The housing turns about a robot's elbow axis and carries the forearm. z runs along that axis, x along the forearm.
- Elbow reducer: body 152 across, flange seat at z = 76 facing up, twelve M8 on a 169 circle. Its gears run in grease below it.
- Elbow motor: pilot 70, four M5 on a 90 circle, axis parallel at x = −63, reaching the gears from below.
- Cable tube: 35 mm across, on the elbow axis. It turns against the housing and leads from above, through the reducer and the grease, to the dry side, where one M4 at x = 32, y = −75 holds a plug of its cables.
- Forearm: bolted on through a 14 mm gear plate, whose back lies on the housing's face at x = 128, with eight M8 at y = ±64, z = −50, −22, 6 and 34, and two 6 mm dowels at y = −52, z = 52 and y = 52, z = −66. A 60 mm square motor centred at z = −48 and a 19 mm cable tube at z = 0 pass through the housing's face. The plate ends at z = 72; above z = 53 its back is cut 11 mm deep from y = −15 to 49, as room for the foot of the end stops.
- A removable dome closes the underside at z = −92, with five M5 at 104 radius.
- End stops at +150/−163°: 36 × 28 pads at 129 radius and z = 96 take 8 kN from a lug on the upper arm, which is 26 mm wide at its root at z = 130.
- Peak torque 1,030 N m. It swings, so keep it light. 60 a year.

Two rooms are needed, one with grease and one dry, in a light part with many faces. That suits an A356 sand casting, treated to T6 and then machined.

A partition splits the rooms; at the motor's seat it is 14 mm thick, from z = 17 to 31. The reducer's 152 mm seat and a shaft seal are bored from above; the motor seats on the underside. The outer wall is just under 7 mm at the open rim and thickens inward to nearly 11, which is also its draft.

The drum runs out into a flat nose for the forearm. Peak torque pulls on four screws 128 mm from the other four: 1,030 / 0.128 / 4 = 2 kN each, little for M8 screws that engage by 19 mm. A 68 × 94 window passes the motor and the cable tube.

The stop lug is cast on a foot at the nose side, in the sector that the elbow's range leaves free. Grease ports enter from both sides.

CAD program (build123d, mm):

```python
"""Elbow housing."""

import math
from functools import cache
from typing import NamedTuple
from build123d import *

CUT, KEEP = Mode.SUBTRACT, Mode.INTERSECT
PITCH = {3: 0.5, 4: 0.7, 5: 0.8, 6: 1.0, 8: 1.25, 10: 1.5, 12: 1.75, 16: 2.0, 20: 2.5}  # ISO metric coarse
DRAFT, STOCK, LEAD_IN, POINT, JIG_POINT = 1.5, 4, 0.5, 140, 118  # of castings; chamfer of seats; drills' point angles
LEAN = math.tan(math.radians(DRAFT))


class Holes(NamedTuple):
    """Like holes that go into a face. kind: through, blind, tap, tap through, ream, ream through, jig blind or jig ream (down to the drill's point)."""
    face: Plane
    points: list
    d: float
    depth: float
    kind: str = "through"
    sink: tuple = (0, 0)  # counterbore: diameter, depth

    @property
    def core(self):
        return round(self.d - PITCH[self.d], 1) if "tap" in self.kind else round(self.d - 0.2 * ("ream" in self.kind), 1)

    @property
    def drilled(self):
        return self.depth + {"tap": 3 * PITCH.get(self.d, 0), "ream": 1}.get(self.kind, 0)


class Bore(NamedTuple):
    """A round seat in a face, from one level down to another, with a chamfer at its mouth if it is a fit."""
    face: Plane
    d: float
    depth: float
    start: float = 0
    at: tuple = (0, 0)
    fit: bool = False


def facing(way, level, at=(0, 0)):
    """The face that looks along "+X" ... "-Z" at that coordinate. Its x is the piece's y on an X face, else the piece's x."""
    normal = Vector(*[(way[1] == a) * (1 if way[0] == "+" else -1) for a in "XYZ"])
    origin = list(at)
    origin.insert("XYZ".index(way[1]), level)
    return Plane(tuple(origin), (0, 1, 0) if way[1] == "X" else (1, 0, 0), normal)


def ring_seat(face, bore, cord):
    """A step round a pilot, in which an O-ring is squeezed by a quarter."""
    return Bore(face, bore + 2.6 * cord, round(0.75 * cord, 1))


def polar(radius, angle, at=(0, 0)):
    return at[0] + radius * math.cos(math.radians(angle)), at[1] + radius * math.sin(math.radians(angle))


def ring(pcd, count, start=0, at=(0, 0)):
    return [polar(pcd / 2, start + k * 360 / count, at) for k in range(count)]


def grid(xs, ys):
    return [(x, y) for k, y in enumerate(ys) for x in (xs[::-1] if k % 2 else xs)]


def both(size, at=0):
    return at - size, at + size


def spun(profile):
    """The solid that a profile of (radius, z) sweeps about z; a third number rounds that corner."""
    with BuildPart() as solid:
        with BuildSketch(Plane.XZ) as half:
            Polygon(*[corner[:2] for corner in profile], align=None)
            for r, z, rounding in (corner for corner in profile if len(corner) == 3):
                fillet(half.vertices().sort_by_distance((r, z, 0))[0], rounding)
        revolve(axis=Axis.Z)
    return solid.part


def panel(x, y, r=0):
    """A rectangle between two x and two y, with round corners."""
    with BuildSketch() as outline:
        with Locations((sum(x) / 2, sum(y) / 2)):
            RectangleRounded(x[1] - x[0], y[1] - y[0], r) if r else Rectangle(x[1] - x[0], y[1] - y[0])
    return outline.sketch


def figure(points, r=0):
    with BuildSketch() as outline:
        Polygon(*points, align=None)
        if r:
            fillet(outline.vertices(), r)
    return outline.sketch


def prism(outline, z0, z1, plane=Plane.XY, taper=0):
    """An outline drawn out from z0 to z1 of a plane; with a taper it narrows on the way."""
    with BuildPart() as solid:
        with BuildSketch(plane.offset(z0)):
            add(outline)
        extrude(amount=abs(z1 - z0), dir=plane.z_dir * math.copysign(1, z1 - z0), taper=taper)
    return solid.part


def drafted(outline, z0, parting, z1, plane=Plane.XY):
    """The same, with draft both ways from a parting."""
    return prism(outline, parting, z0, plane, DRAFT).fuse(prism(outline, parting, z1, plane, DRAFT))


def drill(*groups):
    """Cuts Holes and Bores from the piece that is being built."""
    for g in groups:
        r = g.d / 2
        if isinstance(g, Bore):
            mouth = [(r + LEAD_IN, -g.start), (r, -g.start - LEAD_IN)] if g.fit else [(r, -g.start)]
            profile, points = [(0, -g.start), *mouth, (r, -g.depth), (0, -g.depth)], [g.at]
        else:
            mouth = [(g.sink[0] / 2, 0), (g.sink[0] / 2, -g.sink[1]), (r, -g.sink[1])] if g.sink[0] else [(r, 0)]
            floor = [(g.core / 2, -g.depth), (g.core / 2, -g.drilled)] * (g.drilled > g.depth)
            tip = 0 if "through" in g.kind else g.core / 2 / math.tan(math.radians((JIG_POINT if "jig" in g.kind else POINT) / 2))
            profile, points = [(0, 0), *mouth, (r, -g.depth), *floor, (0, -g.drilled - tip)], g.points
        tool = spun(profile)
        with Locations(*[g.face.location * Pos(*p) for p in points]):
            add(tool, mode=CUT)


def blend(solid, radius):
    """Adds a solid to the piece that is being built, with a fillet where they meet."""
    add(solid)
    fillet(edges(Select.NEW).sort_by_distance((1000, 300, 100)), radius)  # in a fixed order


def level(face, outline, height=15):
    """Machines a face: takes away what stands above it inside the outline."""
    add(prism(outline, 0, height, face), mode=CUT)


def disc(d, at=(0, 0)):
    with BuildSketch() as outline:
        with Locations(at):
            Circle(d / 2)
    return outline.sketch


def sculpted(rows, mid, bevel, r, wall=0):
    """A loft along x through rows (x, y0, y1, z0, z1) of ten-sided sections that lean in from the parting at z = mid."""
    by, bz = (b - 0.6 * wall for b in bevel)
    with BuildPart() as body:
        for x, y0, y1, z0, z1 in rows:
            y0, y1, z0, z1 = y0 + wall, y1 - wall, z0 + wall, z1 - wall
            up, down = LEAN * (z1 - bz - mid), LEAN * (mid - z0 - bz)
            with BuildSketch(Plane.YZ.offset(x)) as section:
                Polygon((y1, mid), (y1 - up, z1 - bz), (y1 - by, z1), (y0 + by, z1), (y0 + up, z1 - bz), (y0, mid),
                        (y0 + down, z0 + bz), (y0 + by, z0), (y1 - by, z0), (y1 - down, z0 + bz), align=None)
                fillet([v for v in section.vertices() if abs(v.Y - mid) > 0.01], r)
        loft()
    return body.part


RANGES = {"J1": (-180, 180), "J2": (-155, 105), "J3": (-163, 150), "J4": (-270, 270), "J5": (-145, 145), "J6": (-360, 360)}


class Reducer(NamedTuple):
    """z = 0 is the flange's face on the input side; the output face looks up. Bolt circles are (diameter, count, thread)."""
    od: float
    flange: float
    bolts: tuple
    body: float
    pilot: float
    out: float
    carrier: float
    out_bolts: tuple
    shaft: float
    bore: float = 0
    hub: float = 0
    hub_end: float = 0
    in_bolts: tuple = ()
    tube_bolts: tuple = ()
    neck: float = 0  # a solid input's keyed end, up to its shoulder

    def points(self, circle):
        return ring(circle[0], circle[1], 180 / circle[1])


class Servo(NamedTuple):
    """z = 0 is the flange's face; the shaft looks up."""
    side: float
    length: float
    flange: float
    pilot: float
    spigot: float
    pcd: float
    screw: int
    shaft: float
    reach: float
    collar: float = 0
    key: float = 0

    def points(self, at=(0, 0)):
        return ring(self.pcd, 4, 45, at)


class Gear(NamedTuple):
    module: float
    teeth: int
    width: float

    @property
    def tip(self):
        return self.module * (self.teeth + 2)


class Stop(NamedTuple):
    """A cast lug beside a reducer's face, with a pad on each side; a flank of the upper arm meets them."""
    face: Plane
    flank: tuple  # two points on it, about the joint
    widest: float  # the flank is widest this high over the face
    turns: tuple  # the upper arm's angle at the two ends of the range
    pad: tuple  # long, high, thick
    at: tuple  # its middle, along the flank and over the face
    root: float  # the lug starts this far under the face
    back: float  # and reaches this far past the pads
    toe: float = 0  # and this far toward the joint

    @property
    def top(self):
        return self.at[1] + self.pad[1] / 2 + 1

    def sides(self, height):
        """The lug's two sides at that height over the face; x runs along them from the pad's middle."""
        away = self.pad[2] + STOP_GAP - (self.widest - height) * LEAN
        for turn, side in zip(self.turns, (1, -1)):
            a, b = (Vector(x, side * y, height).rotate(Axis.Z, turn) for x, y in self.flank)
            along = (b - a).normalized()
            across = Vector(-along.Y, along.X) * side
            yield Plane(a + along * self.at[0] + across * away, along, Vector(0, 0, LEAN) - across)

    def outline(self):
        (a, b), (d, c) = ([side.from_local_coords((x, 0, 0)) for x in (-self.pad[0] / 2 - self.toe, self.pad[0] / 2)] for side in self.sides(-self.root))
        out = (b + c - a - d).normalized() * self.back
        return figure([(p.X, p.Y) for p in (a, b, b + out, c + out, c, d)], 4)

    def lug(self):
        return prism(self.outline(), -self.root, self.top, self.face, DRAFT)

    def holes(self):
        return [Holes(Plane(self.face.location * side.location), PAD_POINTS, 4, 8, "tap") for side in self.sides(self.at[1])]


R3 = Reducer(185, 14, (169, 12, 8), 152, 22, 42, 140, (116, 8, 12), 48, 39, 66, 27, (53, 6, 5), (60, 4, 4))
MID = Servo(80, 148, 8, 70, 3, 90, 5, 16, 22, 5, 5)  # J3
J1_GEAR, J1_PINION = Gear(2, 91, 20), Gear(2, 39, 22)
J3_GEAR, J3_PINION = Gear(1.5, 60, 16), Gear(1.5, 24, 18)
J4_GEAR, J4_PINION = Gear(1.5, 33, 12), Gear(1.5, 31, 12)
J1_OFFSET, J3_OFFSET, J4_OFFSET = (a.module * (a.teeth + b.teeth) / 2 for a, b in ((J1_GEAR, J1_PINION), (J3_GEAR, J3_PINION), (J4_GEAR, J4_PINION)))
J3_SEAL = (35, 52, 7)
MID_RING = (MID.pilot, 1.5)
J3_PAD = (36, 28, 22)
PAD_POINTS = [(-9, 0), (9, 0)]
STOP_GAP = 1


def gauge_hole(way, level, at):
    """One on each side of a joint. A gauge's two pins go into them at the joint's zero, which sets the encoder again after a repair."""
    return Holes(facing(way, level, at), [(0, 0)], 4, 6, "jig ream")


HUB_R = 108
J3_SEAT = 76
LUG_R, LUG_HALF, LUG_ROOT = 152, 13, 130  # the lug that meets J3's stop
ELBOW_R, ELBOW_RIM, ELBOW_WALL, J3_MOTOR_Z, PARTITION = 121, -92, 7, 17, 31
NOSE_X = 128
NOSE_Y = 76
NOSE_WINDOW = (both(34), (-80, 14))  # the J4 motor passes
DOME_POINTS = [polar(104, a) for a in (0, 58, 128, 232, 302)]
J3_LAND = R3.od + 20
ELBOW_RIGHT, ELBOW_LEFT, ELBOW_NOSE = facing("+Z", J3_SEAT), facing("-Z", ELBOW_RIM), facing("+X", NOSE_X)
ELBOW_MOTOR = facing("-Z", J3_MOTOR_Z, (-J3_OFFSET, 0))
NOSE_BOLTS = grid((-64, 64), (-50, -22, 6, 34))
NOSE_DOWELS, DOWEL_SLIP = [(-52, 52), (52, -66)], 6.1  # pressed into the gear plate, they slip into both castings
ELBOW_J3 = [Bore(ELBOW_RIGHT, R3.body, J3_SEAT - PARTITION, fit=True), Bore(ELBOW_RIGHT, J3_SEAL[1], J3_SEAT - PARTITION + J3_SEAL[2], J3_SEAT - PARTITION, fit=True),
            Bore(ELBOW_RIGHT, J3_SEAL[0] + 3, J3_SEAT - J3_MOTOR_Z + 3, J3_SEAT - PARTITION + J3_SEAL[2]), Holes(ELBOW_RIGHT, R3.points(R3.bolts), 8, 24, "tap")]
J3_STOP = Stop(ELBOW_RIGHT, ((-HUB_R, -LUG_HALF), (-LUG_R, -LUG_HALF)), LUG_ROOT - J3_SEAT, tuple(-end for end in RANGES["J3"]), J3_PAD, (21, 20), 26, 5, 6)
HEEL_OUT = 10.5
HEEL_Y = (-12, 46)
HEEL_Z = J3_SEAT - 20
ELBOW_GAUGE = gauge_hole("-Y", -ELBOW_R, (0, 22))
ELBOW_TOOLING = Holes(ELBOW_RIGHT, ELBOW_J3[-1].points[1::3], ELBOW_J3[-1].core, J3_SEAT - J3_MOTOR_Z + 2)  # four of them go through, for the fixture
COUPLER_EAR = 13
ELBOW_COUPLER = Holes(facing("-Z", J3_MOTOR_Z - 2, (32, -62)), [(0, COUPLER_EAR)], 4, 7, "tap")
M3_RING = ring_seat(ELBOW_MOTOR, *MID_RING)
ELBOW_M3 = [Bore(ELBOW_MOTOR, MID.pilot, MID.spigot + 1, M3_RING.depth, fit=True), Bore(ELBOW_MOTOR, J3_PINION.tip + 5, 35, MID.spigot + 1),
            Holes(ELBOW_MOTOR, MID.points(), 5, 9.5, "tap")]
ELBOW_MOTOR_PAD = panel((-41, 44), both(41), 10.5)
ELBOW_DOME = Holes(ELBOW_LEFT, DOME_POINTS, 5, 10, "tap")
ELBOW_FOREARM = [Holes(ELBOW_NOSE, NOSE_BOLTS, 8, 22, "tap"), Holes(ELBOW_NOSE, NOSE_DOWELS, DOWEL_SLIP, 9, "ream")]
J3_GREASE = [Holes(facing(way, side * ELBOW_R, (0, 42)), [(0, 0)], 6, 22, "tap", (14, 14)) for way, side in (("-Y", -1), ("+Y", 1))]  # in, out
J3_GREASE_WAYS = [Holes(port.face, [(0, 0)], 5, 50) for port in J3_GREASE]


def boss(point, d):
    """A screw's boss that runs out into the wall behind it."""
    with BuildSketch() as outline:
        SlotCenterPoint(tuple(1.1 * v for v in point), point, d)
    return outline.sketch


def lug_foot_outline():
    return panel((J3_LAND / 2 + 3, NOSE_X + HEEL_OUT + STOCK), (HEEL_Y[0] - STOCK, HEEL_Y[1] + STOCK), 3)


@cache
def elbow_blank():
    rim, seat = ELBOW_RIM - STOCK, J3_SEAT + STOCK
    with BuildPart() as elbow:
        add(spun([(0, rim), (ELBOW_R + rim * LEAN, rim), (ELBOW_R, 0), (ELBOW_R - 1, 36, 20), (R3.od / 2 + 6, 62, 12), (R3.od / 2 + 5, seat), (0, seat)]),
            rotation=(0, 0, 180))
        blend(sculpted([(30, -110, 110, -90, 62), (85, -90, 90, -90, 72), (NOSE_X + 8, -NOSE_Y - 1, NOSE_Y + 1, -90, 74)], 0, (24, 24), 24), 8)
        add(drafted(panel((-150, NOSE_X + 5.5), both(150)), -100, 0, 110), mode=KEEP)
        add([J3_STOP.lug(), prism(lug_foot_outline(), -J3_STOP.root, -1, ELBOW_RIGHT, DRAFT)])
    return elbow.part


@cache
def elbow_rooms():  # motor room, gear room
    rim, inner = ELBOW_RIM - STOCK, ELBOW_R - ELBOW_WALL - 1
    with BuildPart() as motors:
        add(spun([(0, rim), (inner - 1, rim), (inner - 3, J3_MOTOR_Z - 2, 5), (0, J3_MOTOR_Z - 2)]))
        for point in DOME_POINTS:
            add(prism(boss(point, 24), J3_MOTOR_Z if point[1] else NOSE_WINDOW[1][0], rim, taper=DRAFT), mode=CUT)
    return motors.part, spun([(0, PARTITION + 3), (R3.body / 2 - 5, PARTITION + 3), (R3.body / 2 - 3, J3_SEAT + STOCK), (0, J3_SEAT + STOCK)])


with BuildPart() as elbow:
    add(elbow_blank())
    add(elbow_rooms(), mode=CUT)
    level(ELBOW_RIGHT, disc(J3_LAND))
    level(ELBOW_LEFT, panel(both(150), both(130)))
    level(ELBOW_NOSE, panel(both(100), (-110, J3_SEAT)) - panel(HEEL_Y, (HEEL_Z, J3_SEAT)), 30)
    level(ELBOW_NOSE.offset(HEEL_OUT), panel(both(100), (0, J3_SEAT)), 30)  # the lug reaches over the gear plate
    level(ELBOW_MOTOR, ELBOW_MOTOR_PAD, 8)
    add(prism(panel(*NOSE_WINDOW, 9), NOSE_X, 98, Plane.YZ), mode=CUT)
    drill(*ELBOW_J3, M3_RING, *ELBOW_M3, ELBOW_DOME, *ELBOW_FOREARM, *J3_GREASE_WAYS, *J3_GREASE, *J3_STOP.holes(), ELBOW_GAUGE, ELBOW_COUPLER,
          ELBOW_TOOLING)

result = elbow.part
```
